A prosthetic foot for treadmill tests ends in a flat metal plate, 193 mm long and 54 mm wide, with corners of 10 mm radius. It needs a tread. The plate's underside is the datum, and there are up to 8 mm below it before the leg gets too long. Two side plates, screwed to the long edges, reach 1 mm below the datum from 102 to 161 mm behind the toe's edge, so the tread can be no wider than the plate there. A nylon cable tie, 4.8 mm wide and 1.3 mm thick, is drawn round plate and tread 35 mm behind the toe's edge.

Two thin force sensors, 18 mm across, lie flush in the underside, their centres 14 mm from the toe's edge and 15 mm from the heel's. They must feel the floor through the tread. The foot carries 1,000 N, at times on the toe's edge alone, and must not slip on a treadmill belt. It wears, so replacing it should be cheap. Two a year, plus spares.

Grip and wear both point to plain rubber sheet. It is 5 mm thick, within the 8 mm allowed, and soft enough to press on the sensors.

The outline follows the plate exactly, so no edge is left to catch on the belt or peel. With the whole foot down, 1,000 N spreads to 0.1 MPa. Rolling over a 10 mm strip at the toe makes it 2 MPa.

It has no holes or tread pattern, and both faces are flat. The upper one covers the sensors and is bonded everywhere but on them: glue there would tear them when a worn tread is peeled off. A laser cuts the outline from sheet without any tool, so a spare costs little more than its material.

The cable tie serves only to hold the toe of the tread while the glue sets. Left on, it crosses the flat underside and stands 1.3 mm below it, so the foot rolls over smooth nylon that can slip or catch on the belt. The foot's designer is therefore asked to have it cut off once the glue has set, before anyone walks; the bond then holds alone, as on a shoe.

The part in FreeCAD (millimetres):

```python
"""Sole. z = 0 is the face on the floor; the plate's underside, the datum, is at z = 5. The toe points to -x."""

import FreeCAD as App
import Part
from FreeCAD import Vector

FOOT_TOE = -131
FOOT_HEEL = 62
FOOT_HALF = 27
FOOT_CORNER = 10
SOLE_THICK = 5

sole = Part.makeBox(FOOT_HEEL - FOOT_TOE, 2 * FOOT_HALF, SOLE_THICK, Vector(FOOT_TOE, -FOOT_HALF, 0))
upright = [e for e in sole.Edges if e.BoundBox.ZLength > SOLE_THICK / 2]
sole = sole.makeFillet(FOOT_CORNER, upright)

result = sole
Part.show(result)
```
